Design the tube that joins the objective end of one opera-glass telescope to its eyepiece guide, 33 mm behind; 4000 a year. From the front, a lens ring enters with a 31.07 mm register 0.7 mm long and an M31 × 0.5 thread lying 1.7 to 6.9 mm inside the tube's end; from the rear, a guide collar enters in the same depths with a 24.07 mm register and an M24 × 0.5 thread ending at 5.5 mm, and the two must share one axis. Dark cladding will be cemented over the whole outside, the end plates leave room for 32.7 mm of bare tube in front and 25.7 mm at the rear, a push on the eyepiece brings a tilting couple of up to 1.6 N·m, and the tube may weigh 25 g at most.

Load hardly matters here: 1.6 N·m on the rear end gives about 5 MPa. Mass and a common axis decide.

Turning this from bar would cut away more than nine tenths of the metal, so the barrel is spun from ductile C260 brass as a closed cup. It is stress relieved, then bored to a 0.75 mm wall, which brings it to about 19 g. Both pilots and both threads are cut in one chucking while the floor still stiffens the cup; then the floor is cut away.

Each end is straight for 7.5 mm, enough for its thread. Between them the bore runs through two tangent arcs, the first of 14 mm radius, with no undercut to trap the spinning tool. The pilots are 31.1 and 24.1 mm wide and 1 mm deep, so the 0.7 mm registers centre without bottoming. The inside is blackened against stray light; the outside stays bare for the cement.

The model, in CadQuery:

```python
"""Barrel."""

import math
import cadquery as cq

CLEAR = 0.3  # between faces that must not meet
PASS = 0.1
PILOT = 0.7  # how far a register reaches into the tube
BARREL_L, BARREL_WALL, BELLY_R = 33, 0.75, 14  # spun from thicker sheet, stress relieved and bored to this wall
MOUTH_L = 7.5
NECK_L = 7.5
BEZEL_THREAD = 31
COLLAR_THREAD = 24
PILOT_DEEP = PILOT + CLEAR


def flare(out):
    """The solid within the barrel's line from mouth to neck, so far outside its bore."""
    mouth, neck = BEZEL_THREAD / 2 + out, COLLAR_THREAD / 2 + out
    turn = 2 * math.atan((mouth - neck) / (BARREL_L - MOUTH_L - NECK_L))
    radius = BELLY_R + out

    def belly(angle):
        """The point on the belly's arc after turning so far from the mouth."""
        return (mouth - radius * (1 - math.cos(angle)), MOUTH_L + radius * math.sin(angle))

    return (
        cq.Workplane("XZ")
        .moveTo(0, 0)
        .lineTo(mouth, 0)
        .lineTo(mouth, MOUTH_L)
        .threePointArc(belly(turn / 2), belly(turn))
        .tangentArcPoint((neck, BARREL_L - NECK_L), relative=False)
        .lineTo(neck, BARREL_L)
        .lineTo(0, BARREL_L)
        .close()
        .revolve(360, (0, 0, 0), (0, 1, 0))
    )


mouth_register = cq.Workplane("XY").circle((BEZEL_THREAD + PASS) / 2).extrude(PILOT_DEEP)
neck_register = (
    cq.Workplane("XY", origin=(0, 0, BARREL_L))
    .circle((COLLAR_THREAD + PASS) / 2)
    .extrude(-PILOT_DEEP)
)

barrel = flare(BARREL_WALL).cut(flare(0)).cut(mouth_register).cut(neck_register)

result = barrel
```
